- The part lets the status light of an underwater cleaner show through its front wall, and closes the slot there.
- Datum: centre of the slot on the wall's outer face.
- Slot: upright, 8.3 mm wide and 64.3 mm high, with corners of about 3.6 mm radius. It narrows slightly inward.
- Wall: 2.9 mm thick, leaning back about 7° at the slot's foot and, in a smooth curve, about 16° at its top.
- Light: an LED board about 45 mm behind the wall, inside a sealed tinted box.
- Water stands on both sides, so no seal is needed.
- It is pushed in from outside by hand and must stay in when knocked.
- Sun, chlorinated or salted water.
- Needed: 40,000 a year.

Clear polycarbonate passes the light and is tough enough for snap barbs and knocks. It must be a UV-stabilised grade, as the plain one yellows and turns brittle in the sun. It is injection moulded, with a small slide under each barb.

- A rim overlaps the slot by about 1 mm all round. It hides the gap and stops the lens at the wall's outer face.
- The front follows the wall's curve and is 1.7 mm thick.
- Behind it the body is hollow and open at the back, with sides about 1.6 mm thick. The sides must spring inward as the lens goes in, so each has a window 30 mm long, centred on the barb and reaching from the front to the barb. Without it, only 2.75 mm of side would bend between the front and the barb. On a rigid front, 0.5 mm of spring would strain it 1.5 × 1.6 × 0.5 / 2.75² = 16%. The front's own give would still leave some 4 to 5%, and polycarbonate bears about 4% once. The band behind the window bends as a beam held at both ends, at 12 × 1.6 × 0.5 / 30² = 1.1%. The barb stiffens the middle 8 mm of it. If only the 11 mm on each side of the barb bend, the strain is 3 × 1.6 × 0.5 / 11² = 2.0%. The slide under the barb forms the window.
- One barb on each long side, 8 mm long at mid height, catches about 0.5 mm behind the wall. The barbs start 3.05 mm behind the outer face, which leaves 0.15 mm over the 2.9 mm wall.

CAD program (CadQuery, mm):

```python
"""Lens, drawn in its place in the cleaner: y points forward, out of the wall, and z up. The brief's datum lies at about (0, 191, 131)."""

import math
import cadquery as cq

DRAFT = 0.6  # degrees, on the body's sides and in its hollow; the rim's edge, the barbs and the windows have none
CASING_ROWS = [(80, 186, 198, -207), (110, 184.5, 195, -205), (140, 181, 189, -202), (170, 175, 181, -198),
               (200, 167, 171, -192), (230, 157.5, 159, -185), (260, 147, 146, -177), (290, 135, 131, -167)]
CASING_PLAN = [(0, -1), (0.25, -0.992), (0.48, -0.969), (0.68, -0.928), (0.82, -0.866), (0.91, -0.765), (0.96, -0.61), (0.988, -0.35), (1, 0),
               (0.99, 0.24), (0.958, 0.46), (0.895, 0.65), (0.79, 0.795), (0.63, 0.895), (0.43, 0.957), (0.22, 0.99), (0, 1)]
WAIST, CASING_WALL = -10, 2.9
LENS_W, LENS_LOW, LENS_HIGH = 8, 99, 163
WINDOW_L = 30  # in each side, from the front to the barb; the band behind it springs inward

middle = (LENS_LOW + LENS_HIGH) / 2


def whole(half):
    """An outline from its right half."""
    return half + [(-x, y) for x, y in reversed(half) if x]


def prism(start, end, draft=DRAFT, inset=0.0):
    """The lens's outline, drawn in by inset at y = start, which narrows by the draft toward end."""
    shape = (
        cq.Sketch()
        .rect(LENS_W - 2 * inset, LENS_HIGH - LENS_LOW - 2 * inset)
        .vertices()
        .fillet(3.5 - inset)
    )
    plane = cq.Plane(origin=(0, start, middle), xDir=(1, 0, 0), normal=(0, end - start, 0))
    return cq.Workplane(plane).placeSketch(shape).extrude(abs(end - start), taper=draft)


def hull(inset=0.0):
    """The casing's outer body, drawn in by inset."""
    ring, wires = whole(CASING_PLAN), []
    steps = [0]
    for a, b in zip(ring, ring[1:] + ring[:1]):
        steps.append(steps[-1] + math.dist(a, b))
    for z, half, front, rear in CASING_ROWS:
        points = [
            cq.Vector(u * (half - inset), WAIST + v * (front - inset - WAIST if v > 0 else WAIST - rear - inset), z)
            for u, v in ring
        ]
        wires.append(cq.Wire.assembleEdges([cq.Edge.makeSpline(points, periodic=True, parameters=steps)]))
    return cq.Workplane(obj=cq.Solid.makeLoft(wires))


windows = cq.Workplane(origin=(0, 185, middle)).box(12, 30, WINDOW_L).cut(hull(CASING_WALL + 0.15))

rim = prism(170, 205, 0, -1.2).intersect(hull(-1.4)).cut(hull(-0.05))
body = prism(205, 170, inset=-0.15).intersect(hull(-0.7)).cut(hull(8))
barbs = (
    cq.Workplane(origin=(0, 0, middle - 4))
    .polyline(whole([(LENS_W / 2 + 0.6, 195), (LENS_W / 2 + 0.6, 186.5), (LENS_W / 2 - 0.6, 183.5)]))
    .close()
    .extrude(8)
    .intersect(hull(CASING_WALL))
)
# the windows also trim the barbs, to 0.15 behind the wall
hollow = prism(170, 205, inset=1.5).union(windows).intersect(hull(0.3))

result = rim.union(body).union(barbs).cut(hollow)
```
